A micrometer inside an instrument's arm has to push a see-saw lever that runs along the arm's outside, and this piece joins the two; it goes in from below after the lever is on its pivot. Measured from the lever's seat face and underside, the seat is 8 mm high under a ledge, an M3 screw comes through it 4 mm up and enters by 5.2 mm, and the micrometer's axis is 13.7 mm away, square in front of that screw; there a hardened 3 x 20 mm pin must stand upright, from 1 to 21 mm up. The arm's slot is 10 mm wide, 12 mm high from the same underside and closed 18.7 mm from the seat, the piece swings 3.25 mm up and down in it, the push is up to 27 N downward, and 300 are needed a year.

The hardened pin takes the micrometer's contact, so the piece that holds it can be aluminium: 6061-T6, milled and anodised dark grey.

It is a plain bar, 8 x 8 mm in section, with a round end centred on the pin. In the 10 mm slot this leaves 1 mm at each side and at the end. The height fills the lever's seat up to the ledge, which keeps the foot square. With 4 mm above it and 3.25 mm of swing, it doesn't touch the slot's roof.

The pin is pressed into a 2.98 mm hole over 7 mm of its length, with 2.5 mm of wall round it. It stands in line with the fixing screw, so the push doesn't twist the joint. The bending stress at the seat, less the screw's hole, is about 27 × 13.7 / 84 = 4.4 MPa.

One M3 thread in the end face takes the screw from the lever's outside, where a key still reaches once the arm is built.

The model, in build123d:

```python
"""Lever foot."""

from build123d import *

WASHER_T = 0.5
BUSH_PROUD = 0.1  # the lever's bronze pivot bush stands out of the lever by this, toward the arm
RIB_INSET = 11.6
FOOT_W = 8
FOOT_H = 8
FOOT_REBATE = 1.5
FOOT_SCREW_HOLD = 5.2
PIN_HOLE = 2.98
PIVOT_GAP = WASHER_T + BUSH_PROUD
SCREWS = {2: (0.4, 2.4, 4.2, 3.8, 1.5), 2.5: (0.45, 2.9, 5, 4.5, 2), 3: (0.5, 3.4, 6, 5.5, 2.5), 4: (0.7, 4.5, 7.5, 7, 3)}
HANGING = (Align.CENTER, Align.CENTER, Align.MAX)


def facing(point, outward, x_dir=None):
    """A place on a face, with its z pointing out of the work."""
    return Plane(origin=point, x_dir=x_dir, z_dir=outward).location


def lifted(z):
    return Pos(0, 0, z)


def bore(place, d, depth):
    with Locations(place):
        Cylinder(d / 2, depth, align=HANGING, mode=Mode.SUBTRACT)


def drill(place, d, depth):
    bore(place, d, depth)
    with Locations(place * lifted(-depth)):
        Cone(0, d / 2, 0.3 * d, align=HANGING, mode=Mode.SUBTRACT)


def tap_depths(d, hold):
    """Thread and core hole for a screw that enters by hold."""
    pitch = SCREWS[d][0]
    return hold + 1.5 * pitch, hold + 3.5 * pitch


def tap(place, d, hold):
    thread_depth, core_depth = tap_depths(d, hold)
    bore(place, d, thread_depth)
    drill(place, d - SCREWS[d][0], core_depth)


FOOT_REACH = RIB_INSET + PIVOT_GAP + FOOT_REBATE
FOOT_THREAD = facing((0, 0, FOOT_H / 2), (0, 1, 0))

with BuildPart() as foot:
    with BuildSketch():
        Rectangle(FOOT_W, FOOT_REACH, align=(Align.CENTER, Align.MAX))
        with Locations((0, -FOOT_REACH)):
            Circle(FOOT_W / 2)
            Circle(PIN_HOLE / 2, mode=Mode.SUBTRACT)
    extrude(amount=FOOT_H)
    tap(FOOT_THREAD, 3, FOOT_SCREW_HOLD)

result = foot.part
```
